A 305 g battery pack stands in the base of a small robot that children pick up and turn over. This part holds it down.

Datum: the plane of two fixing posts, and the middle of the pack; mm.

- Posts: x ±44, 5 behind the pack's middle, for 2.5 mm screws with 4.75 mm heads.
- Pack: ends at x ±34.5, top 56.7 above the posts.
- Foam pad on top: 60 × 22 × 4, to be squeezed by about a third.
- Rubber pads on both ends: 2 thick, to be squeezed by 0.2.
- The robot's frame begins 11.4 behind the pack's middle.
- Load: the pack's weight, 3 N, any way up, plus the squeeze of the pads.
- Dry indoor air; 10,000 a year.

At 10,000 a year a progressive die pays. It blanks, pierces and bends a hat from galvanised strip, 1.52 mm thick, which needs no further finish indoors.

The pads set the inside sizes. The crown's underside stands 59.4 mm above the posts, which takes 1.3 mm out of the 4 mm foam. The legs stand 36.3 mm from the middle, which squeezes each end pad by 0.2 mm.

The strap is 22 mm wide, as wide as the foam, and clears the frame by 0.4 mm. The bends have an inside radius of one thickness. The flat of each foot therefore begins at 39.3 mm, and the screw's head, which reaches in to 41.6 mm, sits flat. The feet end at 48 mm, with 2.8 mm holes set 5 mm behind the middle.

A 4 mm hole in the crown takes the die's pilot.

CAD program (CadQuery, mm):

```python
"""Battery strap. A hat of sheet steel; z = 0 is the underside of its crown."""

import cadquery as cq

STRAP_HOLE_D = 2.8
CELL_D, PACK_L, PACK_AT = 18.6, 69, (0, 52, 48.3)
PACK_PAD, PACK_PAD_SQUEEZE = (60, 22, 4), 1.3
END_PAD, END_PAD_SQUEEZE = (23, 52, 2), 0.2  # cushions and insulates the ends of the cells
PACK_STRAP_W, PACK_STRAP_T, PACK_FOOT_Z, PACK_SCREW = 22, 1.52, 19.5, (44, 47)


def both(points):
    """Points on the right, and their mirror images."""
    return [(side * x, *rest) for side in (1, -1) for x, *rest in points]


PACK_STRAP_Z = PACK_AT[2] + 1.5 * CELL_D + PACK_PAD[2] - PACK_PAD_SQUEEZE
PACK_STRAP_X = (PACK_L / 2 + END_PAD[2] - END_PAD_SQUEEZE, PACK_SCREW[0] + 4)  # inside of a leg, end of a foot
PACK_PILOT_D = 4

t, drop = PACK_STRAP_T, PACK_FOOT_Z - PACK_STRAP_Z
leg, end = PACK_STRAP_X
strap = (
    cq.Workplane("XZ")
    .polyline([(0, 0), (leg, 0), (leg, drop), (end, drop), (end, drop + t), (leg + t, drop + t), (leg + t, t), (0, t)])
    .close()
    .extrude(PACK_STRAP_W / 2, both=True)
)
for (x, z), radius in (((leg, 0), t), ((leg + t, t), 2 * t), ((leg, drop), 2 * t), ((leg + t, drop + t), t)):
    strap = strap.edges("|Y").edges(cq.selectors.NearestToPointSelector((x, 0, z))).fillet(radius)
strap = strap.mirror("YZ", union=True)

strap = (
    strap.copyWorkplane(cq.Workplane("XY", origin=(0, 0, t)))
    .pushPoints([(0, 0)])
    .hole(PACK_PILOT_D, t)
    .copyWorkplane(cq.Workplane("XY", origin=(0, 0, drop + t)))
    .pushPoints(both([(PACK_SCREW[0], PACK_SCREW[1] - PACK_AT[1])]))
    .hole(STRAP_HOLE_D, t)
)

result = strap
```
